- Passes a finger's push through a drone's canopy to a switch on the circuit board below.
- Heights are from the top of the board, on the switch's axis.
- Switch: round plunger of 2.5 mm, tip at 5.0 mm, 0.25 mm of travel at 1.6 N. It returns by itself. Its body is 3.0 mm high.
- Canopy: an 8.6 mm hole, with a flat seat round it on the inside at 9.2 mm. The outer surface is at 11.8 mm and curves with a radius of 340 mm fore and aft and 120 mm across. Its crest lies 11.2 mm nearer the nose, so at the button it slopes 1.9° down to the tail.
- The button should lie flush, must not fall out, and must never hold the switch down, whatever the scatter of sizes.
- It is dropped in before the canopy closes. 300,000 a year.

Captive and never pressing by itself: two diameters and a gap settle this. The head is 8.2 mm, 0.2 mm clear of the hole all round, and its top follows the canopy's curve and slope. Under it a 10.2 mm flange, 0.9 mm thick, is too wide for the hole. The flange stops 0.4 mm below the canopy's seat, so a tall switch or a low canopy still leaves the plunger free.

A 5.1 mm stem reaches down to the switch. Its 2.75 mm socket, 1.2 mm deep, sits loosely over the plunger and centres the button. The stem ends 0.8 mm above the switch's body, well over the 0.25 mm of travel.

Flush it is only while it faces the right way: after half a turn its edge would stand 0.27 mm proud at the tail and as much too low at the nose. So the flange has a notch in its front edge, 3 mm wide and 0.8 mm deep, for a rib that hangs from the canopy's seat. That rib is asked of the canopy's designer: 1.2 mm wide, 0.9 mm thick and 1.3 mm long, with its inner face 4.5 mm from the axis. Without it the button still turns. The button must go in with its notch to the nose, or the rib lands on the flange and holds the switch down. It may be 10° out, which makes a step of less than 0.05 mm.

It is moulded in ABS. A 1.7 mm core hole up the middle would leave a solid ring round it, 3.3 mm wide and 3.9 mm high, which would sink on the visible face. So the head is hollowed from below, 6.5 mm wide and 2.1 mm deep from the flange's underside. That leaves 1.8 mm on top and a wall of 0.85 mm outside. A round stem with the core hole, its wall 1.7 mm thick, would still sink there, so the stem is a cross of two ribs with the socket cut into its end. They are 0.9 mm thick at the head, half as much as the top above them, and draft thins them to 0.7 mm at the switch.

CAD program (build123d, mm):

```python
"""Power button, in the drone's own frame: z = 35.2 is the top of the board, the switch's axis stands at x = 0, y = -13.8, and the nose points to -y."""

import functools
from math import radians, tan
from build123d import *

THIN_WALL = 0.9
DRAFT = 1.0
PLAY = 0.25  # on the diameter, between the socket and the plunger
CROWN_Y, CROWN_Z, CROWN_ALONG_R, CROWN_ACROSS_R = -25, 47.2, 340, 120
BUTTON_Y = -13.8
BUTTON_D = 8.2
BUTTON_FLANGE_Z = 44
NOTCH_W, NOTCH_DEPTH = 3, 0.8  # in the flange's front edge, for a rib of the canopy
HOLLOW_D = 6.5
BOARD_T = 0.8
BOARD_Z = 34.4
BOARD_TOP = BOARD_Z + BOARD_T
SWITCH_H, PLUNGER_D = 5, 2.5


def slope(angle):
    return tan(radians(angle))


def peg(d, z0, z1, at=(0, 0), draft=0):
    """A round boss or core pin of diameter d at z0, narrowing by the draft toward z1."""
    plane, height = Plane((*at, z0), z_dir=(0, 0, z1 - z0)), abs(z1 - z0)
    return Solid.make_cone(d / 2, d / 2 - height * slope(draft), height, plane) if draft else Solid.make_cylinder(d / 2, height, plane)


def across_y(profile, y0, y1):
    """A profile of points (x, z), drawn from y0 to y1."""
    return Solid.extrude(Face(Wire.make_polygon([(x, y0, z) for x, z in profile])), (0, y1 - y0, 0))


def crown(sink=0):
    """All that lies under the top of the canopy, lowered by sink: a shallow arch, swept on a long curve from nose to tail."""
    half, top = 36, CROWN_Z - sink
    drop = half**2 / (2 * CROWN_ACROSS_R)
    left, right = (half, CROWN_Y, top - drop), (-half, CROWN_Y, top - drop)
    section = Wire([Edge.make_bezier(left, (0, CROWN_Y, top + drop), right), *Wire.make_polygon([right, (-half, CROWN_Y, 10), (half, CROWN_Y, 10), left], close=False).edges()])
    axis = Axis((0, CROWN_Y, CROWN_Z - CROWN_ALONG_R), (1, 0, 0))
    return Solid.revolve(Face(section).rotate(axis, -18), 30, axis)


@functools.cache
def make_power_button():
    plunger = BOARD_TOP + SWITCH_H
    foot, ceiling = plunger - 1.2, BUTTON_FLANGE_Z + 1.2  # of the stem
    root = THIN_WALL / 2
    tip = root - (ceiling - foot) * slope(DRAFT)
    with BuildPart() as button:
        add(peg(BUTTON_D, BUTTON_FLANGE_Z, CROWN_Z + 1, (0, BUTTON_Y)) & crown())
        add(peg(BUTTON_D + 2, BUTTON_FLANGE_Z, BUTTON_FLANGE_Z - THIN_WALL, (0, BUTTON_Y)))
        # a notch toward the nose, where the canopy's rib keeps the button from turning
        with Locations((0, BUTTON_Y - BUTTON_D / 2 - 1, BUTTON_FLANGE_Z - THIN_WALL / 2)):
            Box(NOTCH_W, 2 * NOTCH_DEPTH, 2 * THIN_WALL, mode=Mode.SUBTRACT)
        # a hollow against sink marks on the visible face
        add(peg(HOLLOW_D, BUTTON_FLANGE_Z - THIN_WALL, ceiling, (0, BUTTON_Y), DRAFT), mode=Mode.SUBTRACT)
        # a stem of two crossed ribs that sits loosely on the switch's plunger
        stem = peg(5.1, ceiling, foot, (0, BUTTON_Y), DRAFT)
        rib = across_y([(-tip, foot), (tip, foot), (root, ceiling), (-root, ceiling)], BUTTON_Y - 3, BUTTON_Y + 3)
        for turn in (0, 90):
            add(rib.rotate(Axis((0, BUTTON_Y, 0), (0, 0, 1)), turn) & stem)
        add(peg(PLUNGER_D + PLAY, foot, plunger, (0, BUTTON_Y)), mode=Mode.SUBTRACT)
    return button.part


result = make_power_button()
```
